Gloved fingers turn this grip a quarter turn to lock a small door on a laboratory instrument. It fits a 4.95 mm steel shaft that stands 8 mm out of the door's face and has a 2 mm cross hole 3.25 mm from that face, for a spring pin 10 mm long. A 5 × 1.5 mm O-ring round the shaft must be squeezed against the door, so that the latch stays where it is set. Hands may apply 1 N m, the door pulls with 55 N, and water, stains and weak acid get on it. Eighty a year are needed.

Acetal is light, bears the stains and turns well from black bar; drips of acid must be wiped off, since nitric acid attacks it. The knob is 16 mm across and 13.5 long, with a neck of 10 mm that leaves room for fingertips behind the wide part.

The neck is as wide as the spring pin is long, so the pin ends flush. On each side the pin bears on 2.5 mm of plastic. At 1 N m that is 133 N on 5 mm², or 27 MPa, under half of acetal's strength.

The bore is 5 mm and 8.5 deep, blind, so no liquid enters from the front. A recess 8.6 across and 1.1 deep holds the O-ring. With the knob 0.05 mm off the door, the 1.5 mm cord is squeezed to 1.15, by 23%, and its friction keeps the latch set.

The model, in build123d:

```python
"""Latch knob."""

from functools import cache
from build123d import *

STEM_BORE = 5
KNOB_D = 16
KNOB_H = 13.5
KNOB_NECK_D = 10
KNOB_NECK_H = 5.5
KNOB_BORE = 8.5
KNOB_PIN = 3.2
KNOB_PIN_D, KNOB_RECESS = 2, (8.6, 1.1)  # the recess squeezes an O-ring 5 x 1.5, which keeps the knob where it is set
HANG = (Align.CENTER, Align.CENTER, Align.MAX)
CUT = Mode.SUBTRACT
DOWN = Rot(180, 0, 0)
FRONT = Rot(0, 90, 0)


def outline(points, radii=()):
    """A closed polygon; radii rounds its corners, in order."""
    with BuildSketch() as sketch:
        area = sum(a[0] * b[1] - a[1] * b[0] for a, b in zip(points, [*points[1:], points[0]]))
        Polygon(*(points if area > 0 else points[::-1]), align=None)
        for point, radius in zip(points, radii):
            if radius:
                fillet(sketch.vertices().sort_by_distance((*point, 0))[0], radius)
    return sketch.sketch


def half_section(points, radii=()):
    """(radius, height) corners of a round piece, ready to revolve about Z."""
    return Plane.XZ * outline(points, radii)


@cache
def drilled(d, deep):
    """A blind hole with the drill's point."""
    return revolve_alone([(0, 0), (d / 2, 0), (d / 2, -deep), (0, -deep - 0.3 * d)])


def revolve_alone(points):
    return Solid.revolve(half_section(points).face(), 360, Axis.Z)


KNOB = [(0, 0), (KNOB_NECK_D / 2, 0), (KNOB_NECK_D / 2, KNOB_NECK_H), (KNOB_D / 2, KNOB_NECK_H + 2), (KNOB_D / 2, KNOB_H - 1), (KNOB_D / 2 - 1, KNOB_H), (0, KNOB_H)]

with BuildPart() as knob:
    revolve(half_section(KNOB), Axis.Z)
    with Locations(DOWN):
        add(drilled(STEM_BORE, KNOB_BORE), mode=CUT)
        Cylinder(KNOB_RECESS[0] / 2, KNOB_RECESS[1], align=HANG, mode=CUT)
    with Locations(Pos(0, 0, KNOB_PIN) * FRONT):
        Cylinder(KNOB_PIN_D / 2, KNOB_D, mode=CUT)

result = knob.part
```
